Job: hold the lower return sprocket of a lift chain at the foot of an upright, and let a fitter tension the chain.

The upright is a folded channel. Its flat back wall has two M8 screws, 90 mm apart on one level. Take the point midway between them as the datum. The sprocket's axis is nominally 77 mm above it, and its middle plane stands 26 mm in front of the wall. A post of 22 mm diameter carries the sprocket and is to be fixed to your part. The only way in is the channel's front opening, 134 mm wide between its lips. A buffer rest crosses this opening from 50 to 65 mm above the datum, 66 mm in front of the wall.

The chain is an endless loop of 338 pitches of 15.875 mm, and it can only be shortened by two pitches at a time. If the lift is driven down against an obstacle, the sprocket is pulled upward with 5.8 kN.

Wet floor. 60 a year.

Tensioning means moving the sprocket down, so the plate slides on the two screws that are already there. Two upright slots, 9 mm wide and 29 mm long, give 20 mm of travel. Taking out two pitches raises the sprocket by 15.9 mm, so the travel covers the step from one chain length to the next.

At 130 mm wide the plate passes the 134 mm opening. It goes in above the buffer rest and is lowered behind it. It is 150 mm high, from 35 mm below the screws to 115 mm above.

That upper length carries the load. The pull acts 26 mm from the wall, a moment of 151 N m, and presses the plate's top edge on the wall with 151 / 0.115 = 1310 N. Just below the post this bends the plate with 1310 x 77 = 101 N m. At 6 mm thickness that is 129 MPa.

The plate is laser-cut from stainless 304, ready for the post's weld. To stop it sliding up by friction alone, each screw would need about 19 kN of preload at a coefficient of 0.15. A stainless M8 screw of class 70 yields at 16.5 kN, so the plate would slide up and the chain go slack. A packing piece therefore fills each slot from the screw down to its lower end. It is stainless strip, 5 mm thick and 8.5 mm wide, sawn to length each time the chain has been tightened. The slots have square ends to seat it: in a round end it would jam on its corners, 3 mm short. The screws take the pull in shear, 2.9 kN or 79 MPa each.

A 24 mm washer over each slot keeps the piece in. The fitter undoes one screw at a time to put the pieces in, while the other holds the plate. The washers take up thread, so screws 5 mm longer than those there are asked of the upright's designer. The model below is the plate alone. The hold is still to be tested.

The model, in OpenSCAD:

```openscad
// Idler plate. Slides down on two foot screws to tension the chain.

$fn = 96;

SIGNS = [-1, 1];
CLEAR_8 = 9;  // ISO 273 medium
FOOT_SCREW_X = 45;
IDLER_PLATE = [130, 150, 6];
IDLER_SLOT_L = 29;

width = IDLER_PLATE[0];
height = IDLER_PLATE[1];
t = IDLER_PLATE[2];

module rounded_rectangle(w, h, r) {
    offset(r = r)
        square([w - 2 * r, h - 2 * r], center = true);
}

module plate() {
    linear_extrude(height = t)
        difference() {
            translate([0, height / 2 - 35])
                rounded_rectangle(width, height, 8);
            for (s = SIGNS)
                translate([s * FOOT_SCREW_X, 0])
                    square([CLEAR_8, IDLER_SLOT_L], center = true);  // square ends seat the packing pieces below the screws
        }
}

plate();
```
